A 1.25 kg goose decoy swings on one upright support, which a hunter pushes 80 mm into wet soil by hand. Measured up from the support's foot, the decoy's socket opens at 202.5 mm and rests its closed top on the support's end at 318 mm; its bore is 10.5 mm there, and its top 7.5 mm holds a wedge on the tail side, 137 degrees wide with its point 0.35 mm behind the axis, against which the support must end the swing at 25 degrees each way. At 92 mm a peg with a pilot 4 mm across and 5 mm long has to be fixed on the tail side, pointing 8 degrees below level, and a strap pulls up on it with 18 N, while side wind adds 14 N at 330 mm and 4 N at 600 mm; we need 3,000 a year.

The wind gives 14 N x 250 mm + 4 N x 520 mm = 5.6 N m at ground level. Bright bar of S235, 10 mm across, has a section modulus of 98 mm³, so it sees 57 MPa, and about as much at the peg's hole, against a yield of 235. It also runs in the 10.5 mm bore as it comes, so the bar is only sawn to 318 mm and both ends get a 0.8 mm chamfer.

Half of the tip is milled away on the tail side. The flat that remains swings beside the wedge and meets it at 25 degrees. The cut is 8 mm deep, 0.5 mm more than the wedge is long, so the weight rests on the end face and not on the wedge.

The peg's hole is 4.1 mm and stops near the axis. It is drilled 8 degrees off square, which sets the peg's slope before welding. Powder coating follows the weld, against wet soil.

The part in OpenSCAD (millimetres):

```openscad
// Stake.

$fn = 96;

STAKE_D = 10;
STAKE_L = 318;
STAKE_CHAMFER = 0.8;
TANG_L = 8;
PEG_Z = 92;
PEG_SLOPE = 8;
PILOT_HOLE = 4.1;
eps = 0.01;

module rod() {
    r = STAKE_D / 2;
    c = STAKE_CHAMFER;
    rotate_extrude()
        polygon([
            [0, 0], [r - c, 0], [r, c],
            [r, STAKE_L - c], [r - c, STAKE_L], [0, STAKE_L]
        ]);
}

// Blind hole along +z, with the drill point below the origin
module pilot_hole() {
    r = PILOT_HOLE / 2;
    rotate_extrude()
        polygon([[0, -0.3 * PILOT_HOLE], [r, 0], [r, STAKE_D], [0, STAKE_D]]);
}

difference() {
    rod();
    translate([0, -STAKE_D / 2 - eps, STAKE_L - TANG_L])
        cube([STAKE_D, STAKE_D + 2 * eps, TANG_L + eps]);
    translate([0, 0, PEG_Z])
        rotate([0, 90 + PEG_SLOPE, 0])
            pilot_hole();
}
```
